This core of a pipette locates every measuring part inside a handle, whose round bore narrows from 20.2 mm at the mouth to 17.8 at 114 and widens to 18.3 off the axis on the release side. Up from the mouth it takes a cylinder with a 12×1 thread and flange seating at 11; a key at 26.3, its tongue 2.25×2.6 between two barbed prongs, 5.85 outside; a 14 mm counter from 38 to 61.6, behind an 8.2×26 pane; a 13.7 mm nut with a 3.9 mm tongue, stopping upward at 87 and travelling 11.3 down; a sleeve in a 13.3 mm spring, stopping downward at 89; a 15×0.75 adjusting nut from 101, its brake ring needing a 15.2 bore up to 111; and, 13.6 off the axis, a release spring, 2.6 inside, seated at 80, its 7.6 mm slide stopping upward at 11. On the axis a spindle, 6.9 across its corners, goes in from below and slides through, and a button's 6.8 mm foot follows it down past 87. Thumb and tip each load it with 35 N; yearly need: 50,000.

A body split lengthwise would have a seam through both threads and the stop faces. This one is moulded whole in PA6-GF30, with a threaded core unscrewing from each end and slides forming the sides.

- **Bays:** three bays open to the back, so the counter and the nut go in sideways. The shelves between them are 1.6 mm thick at the front and thin slightly toward the back, which lets the slide leave.
- **Stops:** one web serves both. Below, two lands 1.4 mm wide stand 0.3 mm proud and stop the nut at 87 mm; the upper face stops the sleeve at 89 mm.
- **Key slot:** 2.54 mm high for a 2.6 mm tongue, so it wedges without play. The wall is 2.7 mm thick there, and 35/(2.25 × 2.7) gives 6 MPa.
- **Top tube:** 17.4 mm outside, which leaves 1.1 mm of wall round the brake ring's bore.
- **Release spring:** a tapered rod 19 mm long keeps it from buckling.

The part in CadQuery (millimetres):

```python
"""Inner body."""

import cadquery as cq
from math import radians, sqrt, tan

DRAFT = 0.6
SLOPE = tan(radians(DRAFT))
GRIP = (11.4, 8.6, 11, 40)  # the handle's section: radius round the axis, radius on the release side, their distance, radius of the flanks
RIM_WALL = 1.3
SHOULDER = 100.5
NOTCH_X = 11.5
WINDOW_Z, WINDOW = 50, (6.4, 20.6)
KEY_Z = 26.3
KEY = (7.6, 2.6)
KEY_GRIP = 0.06
SKIRT_FOOT, SKIRT_INSET, SKIRT_WALL, FLOOR, WALL = 0.3, RIM_WALL + 0.2, 0.9, 11, 1.6
CONE_THREAD, SOCKET_TOP, GUIDE_D = (12, 1), 22.8, 7.2
BAY_R, BAY, WEB, WEB_T = 7, (38, 62), 87, 2
SPRING_BORE, BODY_TOP, TOP_TUBE_D, CAL_THREAD = 13.8, 111, 17.4, (15, 0.75)
FIN_T, LEDGE, SPRING_ROD, GUIDE_W, KEY_W = 2.4, 80, 18, 4, 6
PANE, PANE_Y = (8.2, 26), -7.3
SPRING_SEAT = WEB + WEB_T
STOP_TOP = 102
CAL_PLAY = 0.75
CAL_FOOT, CAL_TOP, CAL_BORE = STOP_TOP - CAL_PLAY - 0.25, 107, 15.2  # the body's thread, and the plain bore above it
CONE_TOP = 21.5
CHANNEL = 2
PUSHER_HALF = 3.8
EJECTOR_SPRING_X = 13.6


def outline(*points, plane="XZ"):
    """A closed profile through the points: (radius, z) for a revolve."""
    return cq.Workplane(plane).polyline(points).close()


def turned(*points):
    """The profile, revolved about the z axis."""
    return outline(*points).revolve(360, (0, 0, 0), (0, 1, 0))


def egg(section, inset=0, z=0):
    """Two circles on the x axis, joined by tangent arcs."""
    big, small, apart, flank = section
    x = ((flank - big) ** 2 - (flank - small) ** 2 + apart ** 2) / (2 * apart)
    centre, rear = cq.Vector(x, -sqrt((flank - big) ** 2 - x * x), 0), cq.Vector(apart, 0, 0)
    a, b = (centre + (p - centre).normalized() * (flank - inset) for p in (cq.Vector(0, 0, 0), rear))
    mid = centre + ((a + b) * 0.5 - centre).normalized() * (flank - inset)
    return (
        cq.Workplane("XY", origin=(0, 0, z))
        .moveTo(a.x, a.y)
        .threePointArc((inset - big, 0), (a.x, -a.y))
        .threePointArc((mid.x, -mid.y), (b.x, -b.y))
        .threePointArc((apart + small - inset, 0), (b.x, b.y))
        .threePointArc((mid.x, mid.y), (a.x, a.y))
        .close()
    )


def front(y, z):
    """A sketch plane that faces the back of the pipette."""
    return cq.Workplane(cq.Plane(origin=(0, y, z), xDir=(-1, 0, 0), normal=(0, 1, 0)))


def handle_inside(z):
    return GRIP[0] - RIM_WALL - z * SLOPE


def body_top_room():
    # A ramp leads the stop sleeve's rim into the spring's bore, and a chamfer the friction ring into its own
    r, spring, plain, ramp = CAL_THREAD[0] / 2, SPRING_BORE / 2, CAL_BORE / 2, CAL_FOOT - 3
    return turned(
        (0, WEB + 0.2), (GUIDE_D / 2, WEB + 0.2), (GUIDE_D / 2, SPRING_SEAT), (spring, SPRING_SEAT),
        (spring + (ramp - SPRING_SEAT) * SLOPE, ramp), (r, CAL_FOOT), (r, CAL_TOP), (plain, CAL_TOP),
        (plain, BODY_TOP - 0.7), (plain + 0.35, BODY_TOP), (0, BODY_TOP),
    )


def body_foot_room():
    r = CONE_THREAD[0] / 2
    room = egg(GRIP, SKIRT_INSET + SKIRT_WALL, SKIRT_FOOT).extrude(FLOOR - SKIRT_FOOT, taper=DRAFT)
    socket = turned(
        (0, FLOOR), (r, FLOOR), (r, CONE_TOP + 0.5), (r - 0.8, SOCKET_TOP), (GUIDE_D / 2, SOCKET_TOP),
        (GUIDE_D / 2, SOCKET_TOP + WALL), (0, SOCKET_TOP + WALL),
    )
    # the pusher's guide
    guide = egg(GRIP, RIM_WALL + 1.35, FLOOR).extrude(WALL + 0.3).intersect(
        cq.Workplane("XY", origin=(NOTCH_X, 0, FLOOR))
        .box(10, 2 * PUSHER_HALF + 0.3, WALL + 0.3, centered=(False, True, False))
    )
    return room.union(socket).union(guide)


def body_bays():
    """Three bays, open to the back, for key, counter and nut."""
    bays = cq.Workplane("XY")
    lean = 19 * SLOPE
    for lo, hi in ((SOCKET_TOP + WALL, BAY[0] - WALL), BAY, (BAY[1] + WALL, WEB + 0.3)):
        bay = outline((-BAY_R, lo), (12, lo - lean), (12, hi + lean), (-BAY_R, hi), plane="YZ").extrude(12, both=True)
        bays = bays.add(bay)
    bays = bays.combine()
    section = (
        cq.Workplane("XY")
        .moveTo(-BAY_R, 0)
        .threePointArc((0, -BAY_R), (BAY_R, 0))
        .lineTo(BAY_R + 0.05, FIN_T / 2)
        .lineTo(12, FIN_T / 2)
        .lineTo(12, 12)
        .lineTo(-12, 12)
        .lineTo(-12, FIN_T / 2)
        .lineTo(-BAY_R - 0.05, FIN_T / 2)
        .close()
        .extrude(BODY_TOP)
    )
    r = GUIDE_D / 2 + 0.2
    passage = (  # the spindle passes the shelves
        cq.Workplane("XY", origin=(0, 0, BAY[0] - 3))
        .moveTo(-r, 0)
        .threePointArc((0, -r), (r, 0))
        .lineTo(4.1, 12)
        .lineTo(-4.1, 12)
        .close()
        .extrude(BAY[1] - BAY[0] + 6)
    )
    lands = (  # two square lands are the upper stop
        cq.Workplane("XY", origin=(0, 0, WEB))
        .pushPoints([(-4.8, -2), (4.8, -2)])
        .box(1.4, 10, 1, centered=(True, True, False))
    )
    return bays.intersect(section).union(passage).cut(lands)


# The round body's radius, 0.1 mm clear of the handle's bore
def outer(z):
    return handle_inside(z) - 0.1


# A skirt that fills the handle's mouth
roof = FLOOR + WALL
body = (
    egg(GRIP, SKIRT_INSET, SKIRT_FOOT)
    .extrude(FLOOR + WALL, taper=DRAFT)
    .intersect(
        outline((-12, 0), (12, 0), (12, roof - 0.2), (0, roof), (-12, roof - 0.2), plane="YZ").extrude(20, both=True)
    )
)
body = body.union(turned(
    (0, FLOOR), (8.2, FLOOR), (8.2, SOCKET_TOP - 1.5), (outer(SOCKET_TOP), SOCKET_TOP), (outer(WEB), WEB + 1.5),
    (TOP_TUBE_D / 2, WEB + 3), (TOP_TUBE_D / 2, BODY_TOP), (0, BODY_TOP),
))
fin = outline(
    (7, FLOOR), (NOTCH_X - 0.1, FLOOR), (NOTCH_X - 0.1, SHOULDER - 1), (7, SHOULDER - 1)
).extrude(FIN_T / 2, both=True)
# the ejector spring's ledge
ledge = outline(
    (8, LEDGE - 6), (11.4, LEDGE - 6), (15.3, LEDGE - 2), (15.3, LEDGE), (8, LEDGE)
).extrude(CHANNEL - 0.25, both=True)
# a rod keeps the spring straight
rod = turned(
    (0, 0), (1.15, 0), (1, SPRING_ROD), (0.6, SPRING_ROD + 1), (0, SPRING_ROD + 1)
).translate((EJECTOR_SPRING_X, 0, LEDGE))
body = body.union(fin).union(ledge).union(rod)

body = body.cut(body_bays()).cut(body_top_room()).cut(body_foot_room())
for z, w, h in (
    (KEY_Z, KEY_W, KEY[1] - KEY_GRIP),
    (WINDOW_Z, WINDOW[0], BAY[1] - BAY[0] + 0.5),
    (WEB - 7.1, GUIDE_W, 14),
):  # key, window, the nut's guide
    body = body.cut(front(-12, z).rect(w, h).extrude(6.5))
pane = front(PANE_Y, WINDOW_Z).rect(PANE[0] + 0.2, PANE[1] + 0.2).extrude(-4).edges("|Y").fillet(0.9)
body = body.cut(pane)

result = body
```
